The left thigh cuff of a child's brace is a stiff plastic shell, slit down the front so that it can be opened. Skin must not be pinched in the slit when the strap is drawn tight.

Heights are above the floor; angles are round the thigh from the front.
- The slit is 1.5 mm wide at 0 degrees, and widens as the cuff is opened.
- At the slit the shell runs from 452 to 517 mm. Its rims curve away, so that at 32 degrees to either side it runs from about 440 to 536 mm or more.
- Inside, the shell is about 88 mm wide and 90 mm deep at 485 mm, where a 38 mm strap crosses.
- The piece lies between shell and thigh, against sweat, and must slide as the cuff closes. Glue holds it to the shell.
- It is made to this child's cast; 40 a year.

Whatever closes the slit from inside has to bend with the cuff, yet not be drawn into the gap by the strap. Leather 1.5 mm thick does both, and takes little of the room inside the cuff. It is moulded damp over the front of the cast, so it dries to the thigh's curve, and is then trimmed. No tool is needed beyond the cast.

It reaches 32 degrees to each side of the slit, about 50 mm in all. It is glued to the shell along one side edge only, so that the other can slide. That free edge stays under the shell until the slit is more than 20 mm wide. If the cuff is opened further, the edge must be tucked back in before the strap is drawn tight.

In the middle it runs from 437 to 534 mm. That is 15 mm below and 17 mm above the shell at the slit, so it also covers the two notches where the rims curve away.

Toward the sides it is 5 mm shorter at top and bottom, which keeps its corners inside the shell's rims. On its own, trimming square to the front would slant the side edges by only 0.9 mm, and toward the shell. The skin would meet the full step of 1.5 mm, with a sharp corner. Both side edges are therefore skived on the skin's side, over about 10 mm, down to 0.5 mm at the edge. The face that slides on the shell stays whole.

The model, in FreeCAD:

```python
"""Left thigh tongue. The leather under a cuff's slit.

z is the height above the floor. The wearer faces -y; x = 0 is the middle of the body, and y = 0 the hip axis.
"""

import math
import FreeCAD as App
import Part
from FreeCAD import Vector

TONGUE_LEATHER = 1.5
THIGH_ROWS = [(420, 28, 106, -43, 33, 2.1), (460, 24, 106, -45, 39, 2.1), (495, 20, 110, -46, 46, 2.1), (533, 16, 113, -47, 52, 2.3), (582, 14, 116.5, -47, 58, 3.8), (630, 14, 119.5, -48, 60, 3.8)]
TONGUE_TURN = 32
SKIVE_TURN, SKIVE_EDGE = 13, 0.5  # the leather is skived over the last 13 degrees, about 10 mm, down to this thickness at both side edges
CUFF_TONGUES = (437, 534)


def sin(degrees):
    return math.sin(math.radians(degrees))


def cos(degrees):
    return math.cos(math.radians(degrees))


def spread(start, end, step):
    count = max(round(abs(end - start) / step), 3)
    return [start + (end - start) * k / count for k in range(count + 1)]


def through(rows, at):
    """The row at that place, on curves that pass through the given rows and never overshoot them."""
    k = min(max(sum(row[0] <= at for row in rows) - 1, 0), len(rows) - 2)

    def rate(i):
        return [(b - a) / (rows[i + 1][0] - rows[i][0]) for a, b in zip(rows[i], rows[i + 1])]

    def slope(i):
        return [2 * p * q / (p + q) if p * q > 0 else 0 for p, q in zip(rate(max(i - 1, 0)), rate(min(i, len(rows) - 2)))]

    h = rows[k + 1][0] - rows[k][0]
    t = (at - rows[k][0]) / h
    return [(1 + 2 * t) * (1 - t) ** 2 * a + t * (1 - t) ** 2 * h * p + t * t * (3 - 2 * t) * b + t * t * (t - 1) * h * q
            for a, b, p, q in zip(rows[k], rows[k + 1], slope(k), slope(k + 1))][1:]


def point(turn, z):
    """A point of the wearer's cast, by turn and height."""
    x0, x1, y0, y1, n = through(THIGH_ROWS, z)
    r = (abs(sin(turn)) ** n + abs(cos(turn)) ** n) ** (-1 / n)
    return Vector((x0 + x1) / 2 + (x1 - x0) / 2 * r * sin(turn), (y0 + y1) / 2 - (y1 - y0) / 2 * r * cos(turn), z)


def normal(turn, z):
    across = point(turn + 0.5, z) - point(turn - 0.5, z)
    up = point(turn, z + 0.5) - point(turn, z - 0.5)
    return across.cross(up).normalize()


def level(turn, z, out):
    """The point at the same height on the surface that lies out further."""
    n = normal(turn, z)
    return point(turn, z) + Vector(n.x, n.y, 0) * (out / (n.x**2 + n.y**2))


def sheet(turn0, turn1, z0, z1, inner, outer, step):
    """An open wall between two offsets of the surface; the inner one is given by turn."""
    turns, sections = spread(turn0, turn1, 5), []
    parameters = [float(k) for k in range(len(turns))]
    for z in spread(z0, z1, step):
        b = [level(t, z, outer) for t in turns]
        a = [level(t, z, inner(t)) for t in reversed(turns)]
        curves = [Part.BSplineCurve(), Part.LineSegment(b[-1], a[0]), Part.BSplineCurve(), Part.LineSegment(a[-1], b[0])]
        curves[0].interpolate(Points=b, Parameters=parameters)
        curves[2].interpolate(Points=a, Parameters=parameters)
        sections.append(Part.Wire([curve.toShape() for curve in curves]))
    return Part.makeLoft(sections, True, False, False, 8)


def line(marks, step):
    """Turns and heights at even steps along a smooth line through the marks."""
    mm = math.radians(sum(r[2] - r[1] + r[4] - r[3] for r in THIGH_ROWS) / len(THIGH_ROWS) / 4)  # to a degree of turn
    run = [0]
    for a, b in zip(marks, marks[1:]):
        run.append(run[-1] + math.hypot((b[0] - a[0]) * mm, b[1] - a[1]))
    rows = [(s, *mark) for s, mark in zip(run, marks)]
    return [through(rows, s) for s in spread(0, run[-1], step)]


def draped(low, high, inner, outer):
    """Leather between two lines of spots. It is formed on the cast and trimmed from the front, which bevels its side edges on the outer face."""

    def seen(spots):
        points = [level(turn, z, inner(turn)) for turn, z in spots]
        curve = Part.BSplineCurve()
        curve.interpolate([Vector(p.x, 0, p.z) for p in points])
        return curve.toShape()

    sides = [[(a[0] + (b[0] - a[0]) * t, a[1] + (b[1] - a[1]) * t) for t in spread(0, 1, 1 / 24)] for a, b in ((low[0], high[0]), (low[-1], high[-1]))]
    outline = Part.Face(Part.Wire([seen(spots) for spots in (low, sides[1], high[::-1], sides[0][::-1])]))
    turns, heights = zip(*low, *high)
    blank = sheet(min(turns) - 3, max(turns) + 3, min(heights) - 5, max(heights) + 5, inner, outer, 7)
    return blank.common(outline.extrude(Vector(0, -100, 0))).Solids[0]


low, high = ([(TONGUE_TURN * t, z + way * (abs(t) == 1) * 5) for t in (-1, -0.7, 0, 0.7, 1)] for z, way in zip(CUFF_TONGUES, (1, -1)))


def skived(turn):
    """The offset of the leather's inner face, which rises toward the shell at both side edges."""
    return -min(TONGUE_LEATHER, SKIVE_EDGE + (TONGUE_LEATHER - SKIVE_EDGE) * (TONGUE_TURN - abs(turn)) / SKIVE_TURN)


result = draped(line(low, 2), line(high, 2), skived, 0)
Part.show(result)
```
